- Joins a landing leg of a spraying drone to the underside of its frame plate, and hangs a quarter of the tank.
- Datum: the point on the plate's underside where the leg's axis would meet it; x outward.
- Leg: a carbon tube, 30 mm outside, leaning 16.7° outward as it goes down. Its top end is 38 mm below the plate. It must come out for transport or repair.
- Plate: four M5 holes at x = -27 and +15, y = ±26.
- Tank rod: a flat end 5 mm thick, upright and square to y, with a hole for M5 at x = -9, 71 mm below the plate.
- A cover 47 mm below the plate leaves an opening 82 × 45 mm, centred on x = 13.
- Loads: 320 N sideways at the ground, 639 mm below; 195 N down from the rod.
- A 3 mm lead may come up out of the leg.
- Wet, with fertiliser. 4,000 a year.

The sideways landing rules here. 320 N × 639 mm is 204 N m, and over 42 mm between the screw rows each inner or outer screw pulls with 2.4 kN. A flat plastic flange would bend, so this one is a tray. It is 4.2 mm thick under the plate, with a rim 15 mm deep and two ribs that run down to the barrel.

The barrel grips 60 mm of leg. It is moulded undersize and bored to 30.05 mm, because a drafted hole would hold the tube at one end only.

A slit opens the barrel on its inner side between two ears, about 6 mm apart. The tank rod's 5 mm end lies between them. One M5 bolt thus pinches the leg and carries the rod, and undoing it frees both.

A 12 mm hole in the barrel's floor passes the lead. Glass-filled nylon gives strength in one shot, moulded along the leg's axis. Strength at the washers' edges still has to be tested.

The part in build123d (millimetres):

```python
"""Leg socket. The origin is the middle of the barrel's mouth, and z runs up the leg's axis; the brief's datum lies at z = 100.1."""

import math
from functools import cache
from build123d import *

CLEAR = {3: 3.4, 4: 4.5, 5: 5.5, 6: 6.6}  # ISO 273 clearance holes
ARM_Z = 674
ROOT_H = 64
SKID_X = 332
SKID_Z = 23
LEG_Y = 138
LEG_D = 30
SPLAY = 16.7
SOCKET_MOUTH = 543
SOCKET_DEPTH = 60
SOCKET_D, SOCKET_GAP, SOCKET_T, EAR_T = 38, 6, 4.2, 4
SOCKET_BORE, SOCKET_SLIT = LEG_D + 0.05, 1.6  # slit between the ears, so that the hanger bolt pinches the leg
SOCKET_XS = (120, 162)
SOCKET_SCREW_Y = 26
SOCKET_SCREWS = [(x, s * LEG_Y + y) for s in (-1, 1) for x in SOCKET_XS for y in (-SOCKET_SCREW_Y, SOCKET_SCREW_Y)]  # right side
FLANGE_X, FLANGE_L, FLANGE_W, FLANGE_FOOT, RIM_T, RIM_H = -8, 66, 69, 72, 2.4, 15  # the socket's flange is a tray: its rim and a rib stiffen it round each screw
RIB_T, RIB_Y, RIB_FOOT, RIB_ROOT = 3.4, 18.8, 66, 26
COMPASS_WAY = 10
HANGER_X = 138
HANGER_Z = 568
PLATE_T = 3
DECK_Z = ARM_Z - ROOT_H / 2
FLOOR_Z = DECK_Z - PLATE_T


def slope(height, angle):
    return height * math.tan(math.radians(angle))


def pin(x, y, z, d, height, draft=1.0):
    """A drafted boss or core, d across at z and wider at z + height, which may lie below."""
    return Solid.make_cone(d / 2, d / 2 + slope(abs(height), draft), abs(height), Plane((x, y, z), z_dir=(0, 0, height)))


def rod(start, way, d, length):
    return Solid.make_cylinder(d / 2, length, Plane(start, z_dir=way))


LEG = Pos(SKID_X, 0, SKID_Z) * Rot(0, -SPLAY, 0)
SOCKET = Pos(0, 0, SOCKET_MOUTH)
IN_SOCKET = (LEG * SOCKET).inverse()  # from the product's frame into a leg socket's


def spot(place, *point):
    """A point of a placed piece, in the product's frame."""
    return tuple(round(v, 3) for v in (place * Pos(*point)).position)


def under_plate(drop):
    """All that lies so far under the bottom plate, seen from a leg socket."""
    return IN_SOCKET * Pos(0, 0, FLOOR_Z - drop - 300) * Solid.make_box(600, 400, 300, Plane((-100, -200, 0)))


HANGER_AT = spot(IN_SOCKET, HANGER_X, 0, HANGER_Z)
EAR_OUT = SOCKET_GAP / 2 + EAR_T


def drafted(width, length, height, x=0.0, draft=0.6):
    """An upright bar that widens upward, or narrows if the draft is negative."""
    with BuildPart() as part:
        with BuildSketch():
            with Locations((x, 0)):
                Rectangle(width, length)
        extrude(amount=height, taper=-draft)
    return part.part


@cache
def socket_moulding():
    high, r = 125, SOCKET_D / 2
    barrel = pin(0, 0, 0, SOCKET_D, high, 0.6)
    with BuildPart() as pocket:
        with BuildSketch(Plane.XY.offset(FLANGE_FOOT)):
            with Locations((FLANGE_X, 0)):
                RectangleRounded(FLANGE_L - 2 * RIM_T, FLANGE_W - 2 * RIM_T, 7 - RIM_T)
        extrude(amount=high - FLANGE_FOOT, taper=0.6)
        add(under_plate(SOCKET_T), mode=Mode.INTERSECT)
    with BuildPart() as flange:
        with BuildSketch(Plane.XY.offset(FLANGE_FOOT)):
            with Locations((FLANGE_X, 0)):
                RectangleRounded(FLANGE_L, FLANGE_W, 7)
        extrude(amount=high - FLANGE_FOOT, taper=-1)
        add([under_plate(RIM_H), pocket.part], mode=Mode.SUBTRACT)
    with BuildPart() as rib:
        with BuildSketch(Plane.XZ):
            inner, outer = FLANGE_X - FLANGE_L / 2 + 1, FLANGE_X + FLANGE_L / 2 - 1
            Polygon((inner - 0.8, high), (inner, 93), (-RIB_ROOT / 2 - 1, RIB_FOOT), (RIB_ROOT / 2 + 1, RIB_FOOT), (outer, 75), (outer + 0.8, high), align=None)
        extrude(amount=RIB_T, both=True)
        add(Pos(0, 0, RIB_FOOT) * drafted(100, RIB_T - slope(high - RIB_FOOT, 0.6), high - RIB_FOOT), mode=Mode.INTERSECT)
    with BuildPart() as ears:  # they carry the tank's hanger rod, and run up to the flange
        with BuildSketch(Plane.XZ):
            Polygon((-10, 0), (-r - 1, 0), (-37.4, 26), (-40.5, high), (-10, high), align=None)
        extrude(amount=EAR_OUT + 2, both=True)
        add(drafted(90, 2 * (EAR_OUT - slope(HANGER_AT[2], 0.55)), high, draft=0.55), mode=Mode.INTERSECT)
        add(drafted(90, SOCKET_GAP + 0.6, high, draft=-0.55), mode=Mode.SUBTRACT)
    with BuildPart() as part:
        add([barrel, ears.part, Pos(0, 0, RIB_FOOT) * drafted(RIB_ROOT, 2 * RIB_Y, high - RIB_FOOT), *(Pos(0, s * RIB_Y, 0) * rib.part for s in (1, -1))])
        add(flange.part)
        add(under_plate(0), mode=Mode.INTERSECT)
        add(pin(0, 0, SOCKET_DEPTH, LEG_D - 1.8, -SOCKET_DEPTH, 0.6), mode=Mode.SUBTRACT)
        add(drafted(r, SOCKET_SLIT + 2 * slope(SOCKET_DEPTH, 0.6), SOCKET_DEPTH - 2, -r, -0.6), mode=Mode.SUBTRACT)
        add([pin(0, 0, SOCKET_DEPTH + 2.5, LEG_D + 3.5, high, 0.7), pin(0, 0, SOCKET_DEPTH, COMPASS_WAY + 2, 3)], mode=Mode.SUBTRACT)
    return part.part


FLANGE_HOLES = [(x, y - LEG_Y) for x, y in SOCKET_SCREWS if y > 0]


@cache
def make_leg_socket():
    with BuildPart() as part:
        add(socket_moulding())
        add([rod((HANGER_AT[0], -20, HANGER_AT[2]), (0, 1, 0), CLEAR[5], 40), rod((0, 0, 0), (0, 0, 1), SOCKET_BORE, SOCKET_DEPTH)], mode=Mode.SUBTRACT)
        add([IN_SOCKET * rod((x, y, FLOOR_Z), (0, 0, -1), CLEAR[5], SOCKET_T + 1) for x, y in FLANGE_HOLES], mode=Mode.SUBTRACT)
    return part.part


result = make_leg_socket()
```
